This shaft carries everything that turns in a 1 kW servo motor. Positions are in mm from the flange face, positive to the rear.

- Output end: 16 h6 from -35 to -5, key 5 x 5 x 25, M5 end thread.
- Seal lip on 20 mm, between -3 and 4.
- Bearing 6204 from 6 to 20, which locates the shaft both ways.
- Three magnet rings, bore 24, from 33 to 105, on one key 5 x 5 x 40.
- Brake hub, bore 20, from 155 to 164.5, key 4 x 4 x 8.
- Bearing 6202 from 167.3 to 178.3.
- Encoder spindle, bore 8 and 11 deep, against a face at 180.5, drawn up by an M3 screw.
- Loads: 340 N across at -20.5, 200 N along, 11.8 N m peak, up to 4,500 rpm.
- The rings' key makes its side heavy; the shaft should offset most of that.
- 10,000 a year.

Stiffness and seats set the sizes here, not strength. At the root of the 16 mm end, 340 N at 15.5 mm bends the shaft with 13 MPa and 11.8 N m twists it with 15 MPa. C45 carries that easily, keyway included, and it hardens under the seal's lip.

A 27 mm collar between 20 and 33 mm is the shoulder for both the front bearing and the rings. From there the diameters fall to the rear, 24, 23, 20, 15 and 8 mm, so each piece slides on from its own end. Circlip grooves in front of the 6204 and behind the brake hub lock these two.

The shaft is turned with stock, keywayed, hardened locally and ground between 60 degree centres, which are also the tapped holes. Reliefs at the ground shoulders give the wheel room to run out.

All keyways face one way. Two pockets 5 mm deep, in line with the rings' key, take out weight on the heavy side.

The model, in build123d:

```python
"""Shaft."""

import math
from build123d import *

LEAD_IN, EDGE = 0.5, 0.3  # chamfers
FIT = 0.02
TAP_DRILL = {2: 1.6, 2.5: 2.05, 3: 2.5, 4: 3.3, 5: 4.2}
SEAL_BORE = 20
FRONT_BEARING, FRONT_BEARING_AT = (20, 47, 14, 28.6, 40, 8), 6  # 6204
REAR_BEARING, REAR_BEARING_AT = (15, 35, 11, 21.4, 29, 6), 167.3  # 6202
SHAFT_GROOVE_D = 19
SHAFT_GROOVE_W = 1.3
COLLAR_AT = FRONT_BEARING_AT + FRONT_BEARING[2]
STATOR_AT = 33
SHEET = 0.5
SHEETS = 144
STACK = SHEET * SHEETS
SHAFT_D, SHAFT_OUT, SHAFT_END_L = 16, 35, 30
END_THREAD, END_THREAD_L, END_SINK = 5, 12.5, 8.8
KEY = (5, 25, 3)
KEY_FROM_END = 2
COLLAR_D, CORE_SEAT_D, NECK_D, HUB_SEAT_D, TAIL_D = 27, 24, 23, 20, 8
CORE_KEY, HUB_KEY = (5, 40, 3), (4, 8, 2.5)  # light keys: the bond and the press fit carry the torque with them
BALANCE_POCKET, BALANCE_PITCH = (5, 11.5, 5), 55  # two pockets in line with the core's key offset its weight: width, length, depth
RELIEF, BEARING_FIT, KEY_FIT = 0.3, 0.01, 0.03  # the keyways are P9
TAIL_AT, TAIL_L, TAIL_THREAD, CENTRE_D = 180.5, 10, 8, 4.5
HUB_AT = 155
HUB_L = 9.5


def row_of(count, pitch):
    return [(k - (count - 1) / 2) * pitch for k in range(count)]


def section(points):
    """Half a section to revolve, from (radius, z) corners; a third number rounds that corner."""
    with BuildSketch(Plane.XZ) as half:
        Polygon(*[p[:2] for p in points], align=None)
        for r, z, radius in (p for p in points if len(p) == 3):
            fillet(half.vertices().sort_by_distance((r, z, 0))[0], radius)
    return half.sketch


def beyond(line, z):
    """What a turned line takes off, out to the level z."""
    return section([*line, (line[-1][0], z), (line[0][0], z)])


def within(line):
    """Half a section of the solid between a turned line and the axis."""
    return section([*line, (0, line[-1][1]), (0, line[0][1])])


def blind_hole(d, depth, thread=0):
    """A hole below z = 0 that ends in the drill's point; a tapped one has its major diameter as deep as the thread."""
    core = TAP_DRILL[d] if thread else d
    wall = [(d / 2, 0), (d / 2, -thread), (core / 2, -thread)] if thread else [(d / 2, 0)]
    with BuildPart() as hole:
        revolve(section([(0, 0), *wall, (core / 2, -depth), (0, -depth - core / 2 * math.tan(math.radians(20)))]), Axis.Z)
    return hole.part


def from_front(spots, z):
    return [Location((x, y, z), (180, 0, 0)) for x, y in spots]


SHAFT_STEP_AT = SHAFT_END_L - SHAFT_OUT
FRONT_JOURNAL_D, REAR_JOURNAL_D = FRONT_BEARING[0] + BEARING_FIT, REAR_BEARING[0] + BEARING_FIT
HUB_JOURNAL_D, CORE_JOURNAL_D = HUB_SEAT_D + BEARING_FIT, CORE_SEAT_D - FIT  # the hub is pressed on; the core's rings slide on, and are bonded
SHAFT_FRONT_LINE = [(SHAFT_D / 2 - 0.7, -SHAFT_OUT), (SHAFT_D / 2, 0.7 - SHAFT_OUT), (SHAFT_D / 2, SHAFT_STEP_AT), (SEAL_BORE / 2 - 1, SHAFT_STEP_AT), (FRONT_JOURNAL_D / 2, SHAFT_STEP_AT + 2),
                    (FRONT_JOURNAL_D / 2, COLLAR_AT), (COLLAR_D / 2 - EDGE, COLLAR_AT), (COLLAR_D / 2, COLLAR_AT + EDGE)]
SHAFT_REAR_LINE = [((TAIL_D - FIT) / 2 - LEAD_IN, TAIL_AT + TAIL_L), ((TAIL_D - FIT) / 2, TAIL_AT + TAIL_L - LEAD_IN), ((TAIL_D - FIT) / 2, TAIL_AT),
                   (REAR_JOURNAL_D / 2 - LEAD_IN, TAIL_AT), (REAR_JOURNAL_D / 2, TAIL_AT - 1), (REAR_JOURNAL_D / 2, REAR_BEARING_AT),
                   (HUB_JOURNAL_D / 2 - EDGE, REAR_BEARING_AT), (HUB_JOURNAL_D / 2, REAR_BEARING_AT - LEAD_IN), (HUB_JOURNAL_D / 2, HUB_AT),
                   (NECK_D / 2 - EDGE, HUB_AT), (NECK_D / 2, HUB_AT - EDGE), (NECK_D / 2, STATOR_AT + STACK + 1.5),
                   (CORE_JOURNAL_D / 2, STATOR_AT + STACK), (CORE_JOURNAL_D / 2, STATOR_AT), (COLLAR_D / 2, STATOR_AT)]
SHAFT_GROOVES = [(FRONT_BEARING_AT - SHAFT_GROOVE_W, SHAFT_GROOVE_D), (COLLAR_AT - SHAFT_GROOVE_W, FRONT_BEARING[0] - 2 * RELIEF), (STATOR_AT, CORE_SEAT_D - 2 * RELIEF),
                 (HUB_AT, HUB_SEAT_D - 2 * RELIEF), (HUB_AT + HUB_L, SHAFT_GROOVE_D), (REAR_BEARING_AT, REAR_BEARING[0] - 2 * RELIEF)]
KEY_AT, HUB_KEY_AT = KEY_FROM_END + KEY[1] / 2 - SHAFT_OUT, HUB_AT + (SHAFT_GROOVE_W + HUB_L) / 2
KEYWAYS = [(KEY, KEY_AT, SHAFT_D), (HUB_KEY, HUB_KEY_AT, HUB_SEAT_D), (CORE_KEY, STATOR_AT + STACK / 2, CORE_SEAT_D)]
BALANCE_POCKETS = [(BALANCE_POCKET, STATOR_AT + STACK / 2 + z, CORE_SEAT_D) for z in row_of(2, BALANCE_PITCH)]


def key_seat(key, at, d):
    return Plane((d / 2 - key[2], 0, at), x_dir=(0, 0, 1), z_dir=(1, 0, 0))


with BuildPart() as shaft:
    revolve(within(SHAFT_FRONT_LINE + SHAFT_REAR_LINE[::-1]), Axis.Z)
    for at, d in SHAFT_GROOVES:
        revolve(beyond([(d / 2, at), (COLLAR_D, at)], at + SHAFT_GROOVE_W), Axis.Z, mode=Mode.SUBTRACT)
    for key, at, d in KEYWAYS + BALANCE_POCKETS:
        with BuildSketch(key_seat(key, at, d)):
            SlotOverall(key[1], key[0] - KEY_FIT)
        extrude(amount=key[2], mode=Mode.SUBTRACT)
    with Locations(*from_front([(0, 0)], -SHAFT_OUT)):
        add(blind_hole(END_THREAD, END_THREAD_L + 3, END_THREAD_L), mode=Mode.SUBTRACT)
        CounterSinkHole(1, END_SINK / 2, 8, 60)
    with Locations((0, 0, TAIL_AT + TAIL_L)):  # tapped centre for the encoder's screw
        add(blind_hole(3, TAIL_THREAD + 2, TAIL_THREAD), mode=Mode.SUBTRACT)
        CounterSinkHole(1, CENTRE_D / 2, 4, 60)

result = shaft.part
```
